The control panel of a laboratory stirrer needs a printed face that stands splashes and wiping with 70% ethanol. We build 10,000 units a year.

The panel slopes at 22°. Measure y up the slope from its front edge and x from the middle. The flat face is 155 mm wide and runs from y = 2 to 85.5. It then bends over a crest of 20 mm radius and goes on level for 10.5 mm. A recess for your part, 0.25 mm deep and 153.4 mm wide with corners of 4 mm radius, is sunk into this surface from y = 2.7, over the crest and 9.5 mm along the level. The face should carry on over the crest, so that no edge crosses the slope above the display.

Behind it are a display glass, 63 x 31 mm, centred at (-33, 64), and lamps of 5 x 2 mm at (7.5, 51) and (49.5, 51). One clear pane, bonded to the back of your part, seals in front of all three. Two sills, 14 mm wide, stand out of the panel around (7.5, 23.5) and (49.5, 23.5). They reach 8 mm up the slope and 7 mm down it from there, under knobs whose skirts have a bore of about 27 mm.

Polyester film stands ethanol and can be printed on its back, where wiping cannot reach the ink. I take 0.25 mm film, laser cut and held by adhesive.

Over the 20 mm crest its surface stretches by only 0.25 / (2 × 20), or 0.6%, so it is laid over by hand without heat. It runs on level for 9.2 mm, which puts the rear edge past the crest.

The outline is 153 mm wide, with corners of 6 mm radius at the front and 4 mm at the rear, since sharp corners peel first. The display opening is 59.5 x 27 mm and hides the rim of the glass. The lamp openings have 0.15 mm of play all round. The knob openings are 18 mm across, at least 1 mm clear of the sills and still hidden under the skirts.

CAD program (CadQuery, mm):

```python
"""Overlay."""

import math
import cadquery as cq

NOSE_Z = 32
CREST_Z = 65.5
SLOPE = 22
CREST_R = 20
TAN = math.tan(math.radians(SLOPE))
CREST_Y = (CREST_Z - NOSE_Z) / TAN
OVERLAY_W, OVERLAY_T, OVERLAY_FROM, OVERLAY_END, OVERLAY_RS = 153, 0.25, 3, 96, (6, 4)
LCD_AT, VIEW, LAMP_Y, LAMP = (-33, 64), (59.5, 27), 51, (5, 2, 7)
KNOB_XS = (7.5, 49.5)
KNOB_Y = 23.5
SILL_D = 13
BEND_FROM = math.hypot(CREST_Y, CREST_Z - NOSE_Z) - CREST_R * math.tan(math.radians(SLOPE / 2))
LEVEL_RUN = OVERLAY_END - CREST_Y - CREST_R * math.tan(math.radians(SLOPE / 2))


def on_bend(radius, angle):
    a = math.radians(angle)
    return BEND_FROM + radius * math.sin(a), -CREST_R + radius * math.cos(a)


# bent strip, drawn from the side
inner_r = CREST_R - OVERLAY_T
overlay = (
    cq.Workplane("YZ")
    .moveTo(OVERLAY_FROM, 0)
    .lineTo(BEND_FROM, 0)
    .threePointArc(on_bend(CREST_R, SLOPE / 2), on_bend(CREST_R, SLOPE))
    .polarLine(LEVEL_RUN, -SLOPE)
    .polarLine(OVERLAY_T, -SLOPE - 90)
    .lineTo(*on_bend(inner_r, SLOPE))
    .threePointArc(on_bend(inner_r, SLOPE / 2), on_bend(inner_r, 0))
    .lineTo(OVERLAY_FROM, -OVERLAY_T)
    .close()
    .extrude(OVERLAY_W / 2, both=True)
)
overlay = overlay.faces("<Y").edges("<X or >X").fillet(OVERLAY_RS[0])
overlay = overlay.faces(">Y").edges("<X or >X").fillet(OVERLAY_RS[1])

# windows for the display, knobs and lamps
lcd = (
    cq.Workplane("XY")
    .center(*LCD_AT)
    .rect(*VIEW)
    .extrude(-OVERLAY_T)
    .edges("|Z")
    .fillet(1)
)
knobs = (
    cq.Workplane("XY")
    .pushPoints([(x, KNOB_Y) for x in KNOB_XS])
    .circle(SILL_D / 2 + 2.5)
    .extrude(-OVERLAY_T)
)
lamps = (
    cq.Workplane("XY")
    .pushPoints([(x, LAMP_Y) for x in KNOB_XS])
    .rect(LAMP[0] + 0.3, LAMP[1] + 0.3)
    .extrude(-OVERLAY_T)
)

result = overlay.cut(lcd).cut(knobs).cut(lamps)
```
